The side brushes of a sweeping robot rise and fall on links. A link is a pair of these bars, one each side, joined by two M10 bolts with a sleeve between the bars on each.

- Distance between the two bolts: 144.9, the same in every bar, or the brush tilts.
- The bolts clamp the bar against the sleeve's end, 14 in diameter; bolt head and nut are 16 across.
- Another link moves alongside in the same plane, its pins 75 higher at one end and 63 at the other. Two parts are closer: the brush's carrier plate, whose top is 19 under the pin at the brush's end when the brush is up, and a bulkhead 24 behind the other pin, where the link also swings 12° sideways. Keep the width under 32.
- Force along one bar: up to 1.5 kN, pull or push, if the brush is caught while being lifted.
- Rain, grit and road salt.
- 1600 a year: eight a machine.

With 1600 a year and nothing but two holes and an outline, a laser-cut flat bar in S235 is the cheapest link there is. One cut sets both holes, so their pitch repeats from bar to bar.

Pull is no problem: across a hole (28 − 10.3) × 5 = 88 mm² remain, and 1.5 kN makes 17 MPa. Push decides the thickness. A 2 mm bar, 28 wide, would buckle at about 1.8 kN, hardly above the load. At 5 mm the same sum gives about 29 kN, and the bar also resists sideways knocks on the brush.

The ends are half rounds of 28, which leave about 9 round each hole and cover the bolt head and the sleeve's end. The holes are 10.3, close on the M10 bolts, since their play would show at the brush. Powder coating keeps off the salt, masked where the bolts clamp.

CAD program (FreeCAD, mm):

```python
"""Link bar."""

import math
import FreeCAD as App
import Part
from FreeCAD import Vector

LINK_REAR = (262, 218)
LINK_FRONT = (123, 259)
LINK_T = 5
SIDES = (1, -1)  # the bar's two ends, +x first


def holes(d, points):
    return [Part.makeCylinder(d / 2, LINK_T, Vector(x, y, 0)) for x, y in points]


def pair(pitch, at=(0, 0)):
    return [(at[0] + s * pitch / 2, at[1]) for s in SIDES]


def slot(length, width):
    x, r = length / 2, width / 2
    return Part.Wire([
        Part.LineSegment(Vector(-x, -r, 0), Vector(x, -r, 0)).toShape(),
        Part.Arc(Vector(x, -r, 0), Vector(x + r, 0, 0), Vector(x, r, 0)).toShape(),
        Part.LineSegment(Vector(x, r, 0), Vector(-x, r, 0)).toShape(),
        Part.Arc(Vector(-x, r, 0), Vector(-x - r, 0, 0), Vector(-x, -r, 0)).toShape(),
    ])


LINK_L = math.dist(LINK_REAR, LINK_FRONT)

bar = Part.Face(slot(LINK_L, 28)).extrude(Vector(0, 0, LINK_T))

result = bar.cut(holes(10.3, pair(LINK_L)))
Part.show(result)
```
